A flooded underwater vehicle carries six battery housings lengthwise, and this cross frame supports them partway along. Measured from the hull axis, the 300 mm housings slide through at 0 and ±320 mm across, at 240 and 560 mm below; each rests here with about 1.8 kN in air.

Welded to both faces are girders at ±600 mm across, from 355 to 775 mm above and below the axis, trusses along the sides and belly, and two foam rails, 80 mm wide, at ±160 mm across and 70 to 85 mm below. A deck frame 15 mm thick and 760 mm wide lies on top, its upper face at 840 mm, held by two M8 screws at ±150 mm. Cable grommets for 80 mm holes sit at ±715 mm across, 470 mm up. The skin's inner face is a 1,680 mm square with 460 mm corners. Sea water; three a year.

Everything this ring meets lies in one plane or crosses it squarely, so it is a single laser-cut plate. 5052 welds well and stands sea water. The deck screws enter the plate's edge, and 20 mm leaves 6 mm beside an M8 thread.

The housings get 301 mm holes: half a millimetre all round lets them slide and still seats them. That leaves 19 mm between neighbouring holes, the narrowest places in the ring. Above the upper row I keep an 80 mm strip solid, because the foam rails land on it.

The outline stops 1 mm inside the skin, so the panels never ride on the ring. A notch 772 mm wide, with its floor at 825 mm, lets the deck frame in flush. Where nothing lands, I cut windows to save weight: two across the upper half and one at each side.

The part in CadQuery (millimetres):

```python
"""Saddle ring."""

import cadquery as cq

HALF = 850
CORNER = 470
SKIN = 10
INSIDE = HALF - SKIN
FLAT_HALF = HALF - CORNER
PLATE = 20
SHEET = 15
TRUNK = (715, 470)
TRUNK_HOLE = 80
DECK_SCREW_Y = 150
CAN_D = 300
BATTERIES = [(y, z) for z in (-560, -240) for y in (-320, 0, 320)]
PITCH = {3: 0.5, 4: 0.7, 5: 0.8, 6: 1, 8: 1.25, 10: 1.5, 12: 1.75, 16: 2, 20: 2.5, 24: 3, 36: 4}


def tapped(at, m, length):
    """A tapped hole, drilled three pitches deeper than its thread."""
    pitch = PITCH[m]
    r = round(m - pitch + 0.01, 1) / 2
    depth = length + 3 * pitch
    return (
        cq.Workplane("XY", origin=at)
        .polyline([(0, 2), (m / 2, 2), (m / 2, -length), (r, -length), (r, -depth), (0, -depth - 0.6 * r)])
        .close()
        .revolve(360, (0, 0), (0, 1))
    )


def rounded(x, y, w, h, r):
    return cq.Workplane("XY").center(x, y).rect(w, h).extrude(PLATE).edges("|Z").fillet(r)


TRUNK_HOLES = [(side * TRUNK[0], TRUNK[1]) for side in (1, -1)]
DECK_SEAT = (0, INSIDE - SHEET + 50, 2 * FLAT_HALF + 12, 100, 5)
RING_WINDOWS = [(0, 560, 900, 330), *((side * 660, -20, 180, 560) for side in (1, -1))]

windows = [(0, 150, 900, 320)]

result = (
    rounded(0, 0, 2 * INSIDE - 2, 2 * INSIDE - 2, CORNER - SKIN)
    .cut(cq.Workplane("XY").pushPoints(TRUNK_HOLES).circle(TRUNK_HOLE / 2).extrude(PLATE))
    .cut(cq.Workplane("XY").pushPoints(BATTERIES).circle((CAN_D + 1) / 2).extrude(PLATE))
    .cut(rounded(*DECK_SEAT))
)

for x, y, w, h in RING_WINDOWS + windows:
    result = result.cut(rounded(x, y, w, h, min(w, h) / 4))

for y in (DECK_SCREW_Y, -DECK_SCREW_Y):
    result = result.cut(tapped((y, INSIDE - SHEET, PLATE / 2), 8, 20))
```
